- A short pivot pin in the wrist of a small robot arm; one stands on each side of a pivot.
- Datum: inner side face of the pivot's ball bearing, z outward.
- Bearing: 5 x 10 x 4 mm. Its inner ring is about 6.6 mm over the outside, and its outer ring turns.
- The piece that carries the pin has its face at z = -3.3, with an 8 mm seat 3 mm deep.
- An M3 screw passes along the axis into a thread behind the seat; its head presses on the outer face of the inner ring.
- The pin goes in from outside, through the bearing's empty 10 mm bore. The bearing follows.
- Load: about 80 N across the pin, reversing. No play once tightened.
- 6,000 a year.

One screw should clamp pin and bearing together, with nothing pressed in. The pin is therefore a stepped tube with a 3.2 mm hole for the M3 screw.

Its 7.98 mm body slips through the 10 mm bearing bore and fills the 8 mm seat down to z = -6.3. A low shoulder, 6.2 mm across and 0.3 mm high, touches only the inner ring. The 5 mm journal is 3.8 mm long, 0.2 mm less than the bearing, so the screw's head bears on the ring and not on the pin.

At the journal's root 80 N acts 2 mm out: 160 N mm on a 5 by 3.2 mm tube, about 16 MPa. Strength decides nothing here, so I take stainless 303, which turns easily from bar and stays clean without a coating.

The model, in OpenSCAD:

```openscad
// Wrist trunnion.

$fn = 96;

LEAD = 0.3;  // lead-in chamfer
SLIP = 0.04;
PIVOT_BEARING = [5, 10, 4];
PIVOT_FLANGE = [11.6, 0.8];
END_PLAY = 0.2;
PIN_D = 8;
PIN_SEAT = 3;
FRONT_W = 22.5;
WRIST_W = 16;

// a journal, and a shoulder that touches only the inner ring
SEAT_R = PIVOT_BEARING[0] / 2;
RING_R = PIVOT_BEARING[0] / 2 + 0.6;
FRONT_SEAT = FRONT_W + PIVOT_FLANGE[1] - PIVOT_BEARING[2];  // inner face of the bearing
gap = FRONT_SEAT - WRIST_W;

body = (PIN_D - SLIP / 2) / 2;
foot = -gap - PIN_SEAT;
end = PIVOT_BEARING[2] - END_PLAY;
bore = 1.6;

// The half section (radius, height) of a turned piece.
module section() {
    polygon([
        [bore, foot],
        [body - LEAD, foot], [body, foot + LEAD],
        [body, -LEAD],
        [RING_R, -LEAD],
        [RING_R, 0],
        [SEAT_R, 0],
        [SEAT_R, end - LEAD], [SEAT_R - LEAD, end],
        [bore, end]
    ]);
}

rotate_extrude() section();
```
